Everything in a powered prosthetic hand hangs on this frame. 120 a year.

Datum: wrist axis at the hand's base; X thumb, Y fingertips, Z palm.

- Wrist plate: 43 mm pilot, floor at Y 2, bore 13 mm; M3 at (X,Z) (±11,-5.5), (±7,-17); 2 mm dowel (8,-9).
- Four finger housings, knuckle pins at Y 99, Z -4, X 32.3, 10.8, -10.8, -32.3. Fanned outward 2°, 1°, 1°, 2°; rolled -6°, 3°, 3°, 3° about Y. Each 12 mm wide, from 11 to 51.5 mm behind its pin, floor 7 mm below its pin, 7 mm keel from 16 mm behind it and down to 15.5 mm below it, M2.5 threads 22.8 and 31 mm behind it.
- Thumb mount: base Z -6, X 15.5 to 23.5, Y 13 to 41, M3 at (19.5,17), (19.5,35).
- Circuit board below, Y 28 to 65: M2 at (±26.5,41), (±26.5,54).
- Palm shell: M2 at (±20.7,82.2,-3), (-19.5,22,-6).
- Back cover: M2 at (±19.5,10), (±31.4,72.1). It ends at Y 79.7, 83.2 mm wide and down to Z -18.3; beyond it the frame shows and carries on its outline.
- Motor leads must reach the board.
- Loads: 152 N along Y at Z 25; 500 N push at Y 88, Z -10.4.

The frame has to be thin, because motors lie above it and the board below. A 3.6 mm deck at Z -14 to -10.4 does this, with an upright foot at the wrist and a deep band under the knuckles.

The 152 N pull governs. It acts about 37 mm above the deck's middle and makes 5.6 Nm. At the rear housing screws, with seats, holes and lead opening taken off, about 68 mm³ remain: 83 MPa, well within 7075-T6. The 500 N push runs close to the deck's middle and bends it little.

Two rails rise to Z -6 between foot and Y 41. One carries the thumb mount, and both stiffen the deck beside the large opening for leads.

Each finger has its own leaning seat, 0.1 mm clear a side, with a slot for the keel. Milling from solid block suits 120 a year and cuts all four angles into one piece. No cutter can leave a square inner corner where rail, foot and deck meet, so the upright edge between rail and foot has a 1.5 mm radius. It starts at X 13.8, and the foot's screw heads, which reach X 13.75, just clear it. Screws enter from below with sunk heads, and four 1.5 mm posts hold the board off the deck.

The model, in CadQuery:

```python
"""Chassis."""

import cadquery as cq

RUN = 0.03
LINK_PIN_D = 2
LEAD_IN = 0.3
MILL_R = 1.7
PITCH = {1.6: 0.35, 2: 0.4, 2.5: 0.45, 3: 0.5, 4: 0.7}
CLEAR = {2: 2.2, 2.5: 2.7, 3: 3.2, 4: 4.5}
HOUSING_W = 12
HOUSING_FLOOR = -7
KNUCKLE_Y, KNUCKLE_Z = 99, -4
FINGERS = {  # x, fan
    "index": (32.3, -2),
    "middle": (10.8, -1),
    "ring": (-10.8, 1),
    "little": (-32.3, 2),
}
INDEX_ROLL, FINGER_ROLL = -6, 3  # the knuckles lean toward the opposed thumb, so that the tips converge as they close
BLOCK_SCREWS = (-22.8, -31)
HORN_W = 7
KEEL_Y = -16
SWING_X = 16
THUMB_Y = 28
MOUNT_SCREWS = ((3.5, -11), (3.5, 7))
PARTING_Z = -3
BAND_Y, BAND_HALF, BAND_Z = (80, 88), 41.6, -18.2
DECK_Z, DECK_T, MOUNT_SINK = -10.4, 3.6, 6.7
SEAT_END = -55
SEAT_R = 3.3
BLOCK_SINK_Z = -10.3
BLOCK_SINK = 6.6
RAIL_X, RAIL_Z, RAIL_END = (15.3, 23.8), -6, 41
RAIL_ROOT_R = 1.5  # left by the cutter between rail and foot; a larger one would run under the foot's screw heads
FOOT_Y, FOOT_TOP, FOOT_BOTTOM = (2, 7), -2, -20
FOOT_SCREWS = ((-11, -5.5), (11, -5.5), (-7, -17), (7, -17))
COVER_SCREWS = ((-19.5, 10), (19.5, 10), (-31.4, 72.1), (31.4, 72.1))
PALM_SCREWS = ((-20.7, 82.2, PARTING_Z), (20.7, 82.2, PARTING_Z), (-19.5, 22, RAIL_Z))
BOARD_LIFT = 1.5
BOARD_SCREWS = ((-26.5, 41), (26.5, 41), (-26.5, 54), (26.5, 54))
PILOT_D = 43
PLATE_BORE = 13
CLOCK_PIN = (8, -9)
ROLL = {name: INDEX_ROLL if name == "index" else FINGER_ROLL for name in FINGERS}
KNUCKLE = {
    name: cq.Location((x, KNUCKLE_Y, KNUCKLE_Z))
    * cq.Location((0, 0, 0), (0, 1, 0), ROLL[name])
    * cq.Location((0, 0, 0), (0, 0, 1), fan)
    for name, (x, fan) in FINGERS.items()
}


def outline(*corners):
    """A sketch through corners (x, y) or (x, y, radius)."""
    points = [c[:2] for c in corners]
    sketch = cq.Sketch().polygon([*points, points[0]])
    for x, y, radius in (c for c in corners if len(c) == 3):
        sketch = sketch.vertices(cq.selectors.NearestToPointSelector((x, y, 0))).fillet(radius).reset()
    return sketch


def mirrored(*half):
    return outline(*half, *((-c[0], *c[1:]) for c in half[::-1]))


def screw_hole(d, sink, depth):
    """A round hole upward from the origin, with a countersink of 45 degrees."""
    return (
        cq.Workplane("XZ")
        .polyline([(0, 0), (sink / 2, 0), (d / 2, (sink - d) / 2), (d / 2, depth), (0, depth)])
        .close()
        .revolve(360, (0, 0, 0), (0, 1, 0))
    )


def block_seat():
    """Plan of a knuckle block's seat in the chassis."""
    return mirrored((HOUSING_W / 2 + 0.1, SEAT_END, SEAT_R), (HOUSING_W / 2 + 0.1, 0))


def keel_slot():
    return mirrored((HORN_W / 2 + 0.1, KEEL_Y - 1.2, MILL_R), (HORN_W / 2 + 0.1, 0))


def mount_screws():
    return [(SWING_X + x, THUMB_Y + y) for x, y in MOUNT_SCREWS]


def chassis_blank():
    """The chassis before the fingers' leaning seats are cut."""
    under = DECK_Z - DECK_T
    foot_t = FOOT_Y[1] - FOOT_Y[0]
    deck = (
        cq.Workplane(origin=(0, 0, under))
        .placeSketch(mirrored((RAIL_X[1], FOOT_Y[1]), (RAIL_X[1], 25, 6), (34, 37, 6), (35.5, BAND_Y[0])))
        .extrude(DECK_T)
    )
    rails = cq.Workplane(origin=(0, FOOT_Y[1], DECK_Z)).box(
        2 * RAIL_X[1], RAIL_END - FOOT_Y[1], RAIL_Z - DECK_Z, centered=(True, False, False)
    )
    # Knuckle band, which shows on the back of the hand
    band = (
        cq.Workplane("XZ", origin=(0, BAND_Y[1], 0))
        .placeSketch(mirrored((BAND_HALF, PARTING_Z), (BAND_HALF, BAND_Z + 2.2, 8), (18, BAND_Z, 60)))
        .extrude(BAND_Y[1] - BAND_Y[0])
    )
    # Foot, centred in the wrist plate's pilot
    foot = (
        cq.Workplane("XZ", origin=(0, FOOT_Y[1], 0))
        .circle(PILOT_D / 2 - 0.05)
        .circle(PLATE_BORE / 2)
        .extrude(foot_t)
        .intersect(
            cq.Workplane(origin=(0, FOOT_Y[0], FOOT_BOTTOM)).box(
                60, foot_t, FOOT_TOP - FOOT_BOTTOM, centered=(True, False, False)
            )
        )
    )
    chassis = deck.union(rails).union(band).union(foot)
    # Pocket that leaves the two rails, with round corners at the foot
    chassis = chassis.cut(
        cq.Workplane(origin=(0, 0, DECK_Z))
        .placeSketch(mirrored((RAIL_X[0], FOOT_Y[1], RAIL_ROOT_R), (RAIL_X[0], RAIL_END + 1)))
        .extrude(10)
    )
    chassis = chassis.union(
        cq.Workplane(origin=(0, 0, under)).pushPoints(BOARD_SCREWS).circle(2.5).extrude(-BOARD_LIFT)
    )
    # Ways for the leads
    for x, y, width, height, radius in ((0, 18.5, 27, 15, 3), (20.7, 71, 8, 10.5, 2)):
        chassis = chassis.cut(
            cq.Workplane(origin=(x, y, under)).rect(width, height).extrude(DECK_T).edges("|Z").fillet(radius)
        )
    # Blind threads, with their tap drill two pitches deeper
    top = cq.Workplane("XY")
    chassis = chassis.copyWorkplane(top).pushPoints(PALM_SCREWS).hole(2, 5)
    chassis = chassis.copyWorkplane(top).pushPoints(PALM_SCREWS).hole(2 - PITCH[2], 5 + 2 * PITCH[2])
    for x, y in mount_screws():
        chassis = chassis.cut(screw_hole(CLEAR[3], MOUNT_SINK, 10).translate((x, y, under)))
    chassis = chassis.cut(
        cq.Workplane(origin=(0, 0, under - BOARD_LIFT))
        .pushPoints([*BOARD_SCREWS, *COVER_SCREWS])
        .circle(1)
        .extrude(10)
    )
    end = cq.Workplane("XZ", origin=(0, FOOT_Y[0], 0))
    chassis = chassis.copyWorkplane(end).pushPoints(FOOT_SCREWS).hole(CLEAR[3], foot_t)
    pin_d = LINK_PIN_D + RUN
    return chassis.copyWorkplane(end).pushPoints([CLOCK_PIN]).cskHole(pin_d, pin_d + 2 * LEAD_IN, 90, foot_t)


def knuckle_pocket():
    """Seat, keel slot and screw holes of one knuckle block, in the knuckle's frame."""
    pocket = (
        cq.Workplane(origin=(0, 0, HOUSING_FLOOR))
        .placeSketch(block_seat())
        .extrude(12)
        .union(cq.Workplane("XY").placeSketch(keel_slot()).extrude(-20))
    )
    for y in BLOCK_SCREWS:
        pocket = pocket.union(screw_hole(CLEAR[2.5], BLOCK_SINK, 5).translate((0, y, BLOCK_SINK_Z)))
    return pocket.val()


chassis = chassis_blank()
pocket = knuckle_pocket()
for place in KNUCKLE.values():
    chassis = chassis.cut(cq.Workplane(obj=pocket.moved(place)))

result = chassis
```
